Needed: the shaft between a servo and the claw that locks a robot's lid; 150 a year, in damp air.

Positions run along the axis from the claw's front face, positive toward the servo.
- Claw: a plate 3 mm thick, from 0 to 3. Its hole is 8.2 mm across, with two flats 6.6 mm apart.
- Front bearing: a polymer bush of 5 mm bore, from -5.3 to -0.3.
- Servo: a 25-tooth spline, 5.9 mm across, whose end is at 8.8. The case begins at 12.6, and its own bearing is centred near 13.4. The output has an M3 thread in its centre.
- Torque: up to 1.7 N m, both ways.
- Prying puts 340 N across the shaft at the claw's mid-thickness.
- It must come off the servo for service.

Journal and claw seat have to run on one axis, so both are turned in one chucking. Stainless 303 cuts cleanly and doesn't rust in the bush.

The front bush takes 340 x 11.9 / 16.2 = 250 N. The journal is 4.96 mm across and hollow. At its root, 2.8 mm from the bush's middle, the stress is 700 N mm / 9.9 mm3 = 71 MPa, well within the steel.

The claw sits on an 8 mm round with flats 6.4 mm apart, which carry the torque, and bears against an 11 mm shoulder. Retaining compound fills the 0.2 mm of play in the claw's hole, which would otherwise let the claw rock by 2.5 degrees either way.

That larger end holds the servo's spline in a broached socket 3.3 mm deep. It stops 0.5 mm short of the servo's case. A 3.2 mm hole runs right through, so one long M3 screw from the front clamps the shaft to the servo and releases it again.

The socket has a relief groove at its floor, 6.4 mm across and 1 mm wide, from 8.8 to 9.8. It is turned before the teeth are broached, so that the broach runs out into it. Teeth that ran right down to the blind floor would leave no room for the chips. What stays there keeps the spline from seating, and the claw has only 0.3 mm before it rubs on the front bush. The 2.3 mm of teeth that remain take 1700 N mm / 2.85 mm = 596 N on 25 x 0.2 x 2.3 = 11.5 mm2, or 52 MPa, which metal teeth bear.

CAD program (CadQuery, mm):

```python
"""Claw shaft."""

import math
import cadquery as cq

SHEET = 3
LATCH_X = 283
LATCH_POST_L = 20
CLAW_T = 3
CLAW_SEAT_D = 8
CLAW_FLATS = 6.4
SPLINE_TEETH = 25
SPLINE_DEPTH = 0.25
SOCKET_D = 6
SOCKET_DEPTH = 3.3
SOCKET_RELIEF = (6.4, 1)  # across and wide: the broach runs out into this groove
CLAW_X = LATCH_X - LATCH_POST_L + 1.3
SIDES = (-1, 1)


def polar(r, angle):
    return r * math.cos(math.radians(angle)), r * math.sin(math.radians(angle))


def spline_outline(d):
    return [polar(d / 2 - SPLINE_DEPTH * (k % 2), 180 * k / SPLINE_TEETH) for k in range(2 * SPLINE_TEETH)]


def solid_of(profile):
    points = [(0, profile[0][1]), *profile, (0, profile[-1][1])]
    return cq.Workplane("XZ").polyline(points).close().revolve(360, (0, 0, 0), (0, 1, 0))


SPLINE_TOP = LATCH_X + SHEET + 2.5 - 15.4 - CLAW_X  # from the claw's front face to the end of the servo's spline


def claw_shaft_profile():
    r = CLAW_SEAT_D / 2
    return [(2, -6), (2.48, -5.5), (2.48, 0), (r - 0.3, 0), (r, 0.5), (r, CLAW_T), (5.5, CLAW_T), (5.5, SPLINE_TOP + SOCKET_DEPTH - 0.3), (5.2, SPLINE_TOP + SOCKET_DEPTH)]


flats = (
    cq.Workplane("XY")
    .pushPoints([(i * (CLAW_FLATS + CLAW_SEAT_D) / 2, 0) for i in SIDES])
    .rect(CLAW_SEAT_D, CLAW_SEAT_D)
    .extrude(CLAW_T)
)
socket = cq.Workplane("XY", origin=(0, 0, SPLINE_TOP)).polyline(spline_outline(SOCKET_D)).close().extrude(SOCKET_DEPTH)
relief = cq.Workplane("XY", origin=(0, 0, SPLINE_TOP)).circle(SOCKET_RELIEF[0] / 2).extrude(SOCKET_RELIEF[1])

shaft = (
    solid_of(claw_shaft_profile())
    .cut(flats)
    .cut(socket)
    .cut(relief)
    .cut(cq.Workplane("XY").circle(3.2 / 2).extrude(2 * SPLINE_TOP, both=True))  # for the servo's centre screw
)

result = shaft
```
